The edge of our snow plough blade meets paving, kerbs and drain covers, and must not scratch them or jam. Design the replaceable wearing edge.

The blade is 1,000 mm wide. Its lowest flat starts at a fold, which is your datum, and slopes down and forward at 18 degrees from upright. The steel ends 72 mm below the fold, measured along the slope; the ground is at 109 mm. Thirteen M6 bolts cross the flat 49 mm below the fold: eleven at 90 mm pitch about the middle, and one 485 mm out at each end. They pull a steel strip, 40 mm wide and centred on the bolts, against the front of your part.

An owner should be able to set the edge down by 10 mm as it wears, without removing it. Frost to -15 °C, salt and grit. 300 a year.

Paving must not be scratched and drain covers must not stop the blade, so the edge has to give. Natural rubber stays flexible in frost and resists grit. I cut it from 8 mm sheet; a flat shape needs no mould.

The piece is 1,000 mm wide and 83 mm high, from 26 to 109 mm below the fold. New, it just touches the ground and stands 37 mm below the steel. That is enough to bend over an obstacle. Driving forward, the rubber bends back against the blade's steel, which backs it to within 37 mm of its edge; in reverse the clamping strip in front backs it to within 40 mm.

Each bolt passes a slot 8 mm wide with centres 10 mm apart, running up from the bolt's first position. Loosen the bolts, and the worn rubber slides down by up to 10 mm. Some 9 mm of rubber remains above each slot, so it does not tear out. The strip squeezes the sheet by about 1 mm, which holds it by friction as well. The corners are rounded to 2 mm.

CAD program (CadQuery, mm):

```python
"""Scraper."""

import cadquery as cq

BLADE_W = 1000
SCRAPER = (26, 109)
SCRAPER_T = 8
STRIP = (29, 69)
STRIP_HOLES = [-485, *range(-450, 451, 90), 485]
STRIP_ROW = sum(STRIP) / 2
SCRAPER_WEAR = 10  # slots let the worn rubber be set down
span = SCRAPER
thickness = SCRAPER_T
hole = 8
travel = SCRAPER_WEAR

slots = (
    cq.Workplane("XY")
    .pushPoints([(STRIP_ROW - travel / 2, y) for y in STRIP_HOLES])
    .slot2D(travel + hole, hole)
    .extrude(thickness)
)

strip = (
    cq.Workplane("XY")
    .center(sum(span) / 2, 0)
    .rect(span[1] - span[0], BLADE_W)
    .extrude(thickness)
    .edges("|Z")
    .fillet(2)
    .cut(slots)
)

result = strip
```
